Three level rings of 4.5 mm wire form the wall of a basket, and this piece ties them together at the sides, so that the upper two help to carry the floor. The rings' axes lie one above the other at x = 141.5 mm from the basket's middle, at heights of 23.5, 51 and 80 mm above the cabinet floor. The piece stands on their inner side, where a liner has an 8 mm wide notch for it, with a round end centred at x = 137.15. The bending moment at a ring is estimated at 0.76 N·m. Hands reach over the top ring all day, in damp air. Six go into each basket, or 360,000 a year.

A straight wire is enough here, as the three rings lie in one plane. I take S355 wire of 4.2 mm. The moment of 760 N·mm over 7.27 mm³ gives 104 MPa, against a yield of 355. Touching the rings from inside puts its axis at 141.5 - 2.25 - 2.1 = 137.15, in the centre of the liner's notch, with 1.9 mm free around it.

It is 62 mm long and runs from z = 21 to 83. It therefore passes the lowest ring by 0.25 mm and the top ring by 0.75 mm, and each resistance weld has a full crossing of two wires. The welds are the part to watch, and must be set down evenly.

Both ends have a 0.5 mm chamfer, since the upper one stands slightly proud where hands pass. The piece is cut from coil and chrome plated with the basket.

The model, in CadQuery:

```python
"""Upright, about its own middle, which stands 52 mm above the cabinet floor."""

import cadquery as cq

END_CHAMFER = 0.5
UPRIGHT_D = 4.2
UPRIGHT_L = 62

result = (
    cq.Workplane("XY")
    .circle(UPRIGHT_D / 2)
    .extrude(UPRIGHT_L / 2, both=True)
    .faces("<Z or >Z")
    .edges()
    .chamfer(END_CHAMFER)
)
```
